Design the large wheel of a servo's first reduction. It is driven by the motor's pinion and carried by a hardened steel pinion that it must turn without slip.

- Driver: 9 teeth, module 0.3, 20°, profile shift +0.5, on an axis 8.4 mm away. Reduction 47:9.
- Carrier: 12 teeth, module 0.3, shift +0.5, turned down to 3.8 mm diameter over a length of 1.2 mm.
- An output shaft of 6.7 mm diameter stands 10.75 mm from the wheel's axis and must be cleared.
- The next gear lies 1.6 mm above the wheel's underside.
- Torque: 0.083 N·m at worst. Speed: up to 7,900 rpm.
- Greased, indoors, 30,000 a year.

At 0.083 N·m and a pitch radius of 7.05 mm the teeth carry only 12 N, so brass is strong enough. Its softness is useful as well: the hole yields to the hard pinion's teeth when pressed on, so neither piece needs grinding to fit.

The blank is stamped from C260 sheet, broached, then hobbed on the broached hole so that the teeth run true to it. The hole copies the pinion's 12 turned-down teeth with 0.02 mm of interference at the tips. The teeth carry the torque by shape, not by friction alone.

47 teeth with a shift of −0.5 match the driver's +0.5 and keep the centres at 8.4 mm. The tips then measure 14.4 mm across and pass the output shaft with 10.75 − 7.2 − 3.35 = 0.2 mm to spare. A thickness of 1.2 mm fills the pinion's seat and leaves 0.4 mm below the next gear.

The part in CadQuery (millimetres):

```python
"""First wheel."""

import math
import cadquery as cq

polar = lambda r, degrees: (r * math.cos(math.radians(degrees)), r * math.sin(math.radians(degrees)))


class Gear:
    def __init__(self, module, teeth, shift, pressure=20, backlash=0.02, addendum=1, dedendum=1.25):
        self.module = module
        self.teeth = teeth
        self.shift = shift
        self.pressure = pressure
        self.backlash = backlash
        self.addendum = addendum
        self.dedendum = dedendum


RIM_SHIFT = 0.5
SHORT = 0.9
WHEEL_1 = Gear(0.3, 47, -RIM_SHIFT)
PINION_1 = Gear(0.3, 12, RIM_SHIFT, addendum=SHORT)
tip_r = lambda g: g.module * (g.teeth / 2 + g.addendum + g.shift)
root_r = lambda g: g.module * (g.teeth / 2 - g.dedendum + g.shift)
fillet_r = lambda g: root_r(g) + g.module / 4  # where the root's fillets end
PRESS = 0.02
STUB_D = 3.8  # the first pinion's teeth are turned down to this, as a spline for its wheel
FACE_1 = 1.2


def teeth(g, tip=None, root=None, tight=0):
    """The outline of involute teeth, with a tooth on +x."""
    pressure = math.radians(g.pressure)
    pitch_r = g.module * g.teeth / 2
    base, tip, root = pitch_r * math.cos(pressure), tip or tip_r(g), root or root_r(g)
    thickness = g.module * (math.pi / 2 + 2 * g.shift * math.tan(pressure)) - g.backlash - tight / 2
    involute = lambda a: math.tan(a) - a
    half = lambda r: math.degrees(thickness / 2 / pitch_r + involute(pressure) - involute(math.acos(min(base / r, 1))))
    foot = max(base, root)
    heel = half(foot)  # where the flank meets the root circle
    middle, step = (foot + tip) / 2, 360 / g.teeth
    outline = cq.Workplane("XY").moveTo(*polar(root, -heel))
    for a in (k * step for k in range(g.teeth)):
        if foot > root:
            outline = outline.lineTo(*polar(foot, a - heel))
        outline = (
            outline.threePointArc(polar(middle, a - half(middle)), polar(tip, a - half(tip)))
            .threePointArc(polar(tip, a), polar(tip, a + half(tip)))
            .threePointArc(polar(middle, a + half(middle)), polar(foot, a + heel))
        )
        if foot > root:
            outline = outline.lineTo(*polar(root, a + heel))
        outline = outline.threePointArc(polar(root, a + step / 2), polar(root, a + step - heel))
    return outline.close()


def socket(g, d, tight=PRESS):
    """The broached hole for teeth which end at the diameter d. It grips their tips and flanks."""
    return teeth(g, (d - tight) / 2, fillet_r(g), tight)


result = teeth(WHEEL_1).extrude(FACE_1).cut(socket(PINION_1, STUB_D).extrude(FACE_1))
```
